A full bucket stands on four feet, two under each of its floor doors, and they must keep those doors shut. Make 240 a year.

Measure x from the bucket's middle and z from the ground. The door is 2 mm thick; its top face rises at 23 degrees from (0, 6), and it is 93 mm long up the slope. It turns about a pivot at (60, 83.5). Standing, each door carries 84 N on its two feet, while the load tries to open it with 3.0 Nm; don't count on friction.

An 8 mm rod passes through each foot at (36.5, 13.3), free to turn, and pulls the door up when hoisted, with about 52 N a foot. A bar 10.5 mm wide and 3.5 mm thick runs under the door, centred 84.6 mm up the slope, and you must get past it. One door has a strip under its inner 26 mm. At proof load a foot takes 49 N, on hard floors.

To hold the door without friction, the ground must push far enough inside the pivot: 3.0 Nm / 84 N = 36 mm, so at x = 24 or less. The sole therefore runs in to x = 14 as a toe. It bears about 45 mm inside the pivot and gives 3.8 Nm.

The foot is a wedge-shaped loop, cast in steel, 16 mm wide with 3.5 mm walls. The loop saves weight, and its open side lets the rivets in. The nose is solid round an 8.3 mm bore for the rod.

Toward the outside, a tab fills the height of the cross bar and then steps under it, with 0.75 mm beside it. Two 3 mm rivets go up into the door, 51 and 73 mm up the slope.

The toe is about 4.5 mm thick at its root. There 49 N at 14.5 mm gives 13 MPa. Edges are rounded 0.8 mm.

The model, in FreeCAD:

```python
"""Foot. A wedge-shaped loop, sketched in the bucket's x and z. Its tab steps under the door's cross bar, here called the hanger, and its nose carries the rod."""

from math import cos, radians, sin, tan

import FreeCAD as App
import Part
from FreeCAD import Vector

V_Z, SLOPE = 6, 23  # point and slope of the door seat
SMALL_RIVET, RIVET_PLAY = 3, 0.2
SPAN_PLAY = 0.75
PIVOT_X = 60
PIVOT_Z = 83.5
DOOR_T = 2
ARM_W = 10.5
ARM_T = 3.5
ARM_LEAN = 22
FOOT_W = 16
FOOT_T = 3.5
FOOT_X = 90
FOOT_TAB = 67
FOOT_EDGE = 0.8
FOOT_PAD, NOSE_RIVET_S, TAB_RIVET_S = (28, 44, 56), 51, 73  # where the foot meets the door
TOE_X = 14  # the soles reach so far in that the floor shuts the loaded doors without friction
ROD_X, ROD_DROP = 36.5, 5.5
ROD_BORE = 8.3
SMALL_HOLE = SMALL_RIVET + RIVET_PLAY
SIN, COS, TAN = (f(radians(SLOPE)) for f in (sin, cos, tan))
PIVOT_S, PIVOT_N = PIVOT_X * COS + (PIVOT_Z - V_Z) * SIN, (PIVOT_Z - V_Z) * COS - PIVOT_X * SIN
ARM_SKEW = tan(radians(SLOPE - ARM_LEAN))
HANGER_S = PIVOT_S - (PIVOT_N + DOOR_T) * ARM_SKEW
ROD_Z = V_Z + ROD_X * TAN - (DOOR_T + ROD_DROP) / COS


def on_door(s, n):
    """x and z of a point of the right-hand door."""
    return s * COS - n * SIN, V_Z + s * SIN + n * COS


def rounded(corners):
    """A polygon from (x, y, radius) corners."""
    points = [Vector(x, y, 0) for x, y, _ in corners]
    arcs = []
    for i, (_, _, r) in enumerate(corners):
        p = points[i]
        a = (points[i - 1] - p).normalize()
        b = (points[(i + 1) % len(points)] - p).normalize()
        half = a.getAngle(b) / 2
        reach = r / tan(half)
        middle = p + (a + b).normalize() * (r / sin(half) - r)
        arcs.append((p + a * reach, middle, p + b * reach))
    edges = []
    for i, (start, middle, end) in enumerate(arcs):
        edges.append(Part.LineSegment(arcs[i - 1][2], start).toShape())
        edges.append(Part.Arc(start, middle, end).toShape())
    return Part.Face(Part.Wire(edges))


FOOT_SEATS = [(TAB_RIVET_S, ARM_T + FOOT_T), (NOSE_RIVET_S, FOOT_T)]  # s, thickness
FOOT_HOLES = [(Vector(*on_door(s, -DOOR_T), 0), t) for s, t in FOOT_SEATS]
pierced = True

pad, tab = -DOOR_T, -DOOR_T - ARM_T  # under the door, under the hanger
step, back = HANGER_S - ARM_W / 2 - SPAN_PLAY, HANGER_S + ARM_W / 2 + FOOT_T
top = [(back, tab, 1), (step, tab, 1), (step, pad, 1), (FOOT_TAB, pad, 1), (FOOT_TAB, tab - FOOT_T, 1), (back - FOOT_T - 1.5, tab - FOOT_T, 4)]
nose = [(FOOT_PAD[1], pad - FOOT_T, 1.5), (FOOT_PAD[2], pad - FOOT_T, 1), (FOOT_PAD[2], pad, 1), (FOOT_PAD[0], pad, 1)]
top, nose = ([(*on_door(s, n), r) for s, n, r in corners] for corners in (top, nose))
sole = [(FOOT_X - FOOT_T, FOOT_T, 2), (ROD_X + 6, FOOT_T, 2)]
toe = [(ROD_X - 7, FOOT_T + 1, 4), (TOE_X, FOOT_T - 0.5, 1), (TOE_X, 0, 1)]
outline = rounded([(FOOT_X, 0, 4), *top, *sole, *nose, *toe])
outline.translate(Vector(0, 0, -FOOT_W / 2))
foot = outline.extrude(Vector(0, 0, FOOT_W))
rims = [e for e in foot.Edges if abs(e.CenterOfMass.z) > FOOT_W / 4]
foot = foot.makeFillet(FOOT_EDGE, rims)
if pierced:
    foot = foot.cut(Part.makeCylinder(ROD_BORE / 2, 2 * FOOT_W, Vector(ROD_X, ROD_Z, -FOOT_W)))
    for place, t in FOOT_HOLES:
        foot = foot.cut(Part.makeCylinder(SMALL_HOLE / 2, t + 1, place, Vector(SIN, -COS, 0)))

result = foot
Part.show(result)
```
